Two of these meet face to face inside a vacuum switch, make 4.5 kA and break 4 kA, and carry 450 A between times. Each is fixed to the end of a 17.9 mm copper stem that has a socket 12 mm across and 2 mm deep; measured from the stem's end, the joint layer takes 0.1 mm and the faces meet at 5.1 mm. They are pressed together with 410 N, the moving stem may tilt by 0.2°, and the pair may lose 2 mm over life. A metal shell of 38 mm bore surrounds them and needs at least 5.5 mm of clearance under 40 kV impulses, so sharp edges matter. The yearly need is 40,000.

The face must resist welding and arc wear yet still conduct, which calls for copper-chromium. Pressing and sintering gives a near-finished disc, and turning finishes the faces.

The disc is 26 mm across and 5 mm thick, leaving 6 mm to the shell. If the pair loses 2 mm evenly, each still has 4 mm.

Flat faces would touch at their rims as soon as the stem tilted. This face is flat only over the middle 12 mm and then falls by 0.3 mm towards the edge, a slope of about 2.5° against 0.2° of tilt. The flat has 113 mm², so 410 N presses it at 3.6 MPa when the faces meet squarely.

The front rim has a 1.5 mm radius and the back rim 1 mm, to keep the field down. A spigot, 11.9 mm across and 1.9 mm long, centres the disc in its socket with 0.1 mm of play.

The model, in FreeCAD:

```python
"""Contact. Butt contact, crowned so that it never lands on its rounded rim; its back lies on z = 0, the spigot below."""

import FreeCAD as App
import Part
from FreeCAD import Vector

TURNED_PLAY = 0.1
EDGE = 0.3
CONTACT_D, CONTACT_T, CONTACT_R, CONTACT_BACK_R = 26, 5, 1.5, 1
CROWN_D, CROWN_H, SOCKET_D, SOCKET_DEPTH = 12, 0.3, 12, 2
SPIGOT_D, SPIGOT_L = SOCKET_D - TURNED_PLAY, SOCKET_DEPTH - TURNED_PLAY


def rim(shape, radius, z):
    """The circular edges of a turned shape with this radius, at this height."""
    return [
        e for e in shape.Edges
        if isinstance(e.Curve, Part.Circle)
        and abs(e.Curve.Radius - radius) < 1e-5
        and abs(e.Curve.Center.z - z) < 1e-5
    ]


r = CONTACT_D / 2
section = [
    (0, -SPIGOT_L),
    (SPIGOT_D / 2 - EDGE, -SPIGOT_L),
    (SPIGOT_D / 2, -SPIGOT_L + EDGE),
    (SPIGOT_D / 2, 0),
    (r, 0),
    (r, CONTACT_T - CROWN_H),
    (CROWN_D / 2, CONTACT_T),
    (0, CONTACT_T),
    (0, -SPIGOT_L),
]
profile = Part.Face(Part.makePolygon([Vector(x, 0, z) for x, z in section]))
contact = profile.revolve(Vector(0, 0, 0), Vector(0, 0, 1), 360)
contact = contact.makeFillet(CONTACT_BACK_R, rim(contact, r, 0))
contact = contact.makeFillet(CONTACT_R, rim(contact, r, CONTACT_T - CROWN_H))

result = contact
Part.show(result)
```
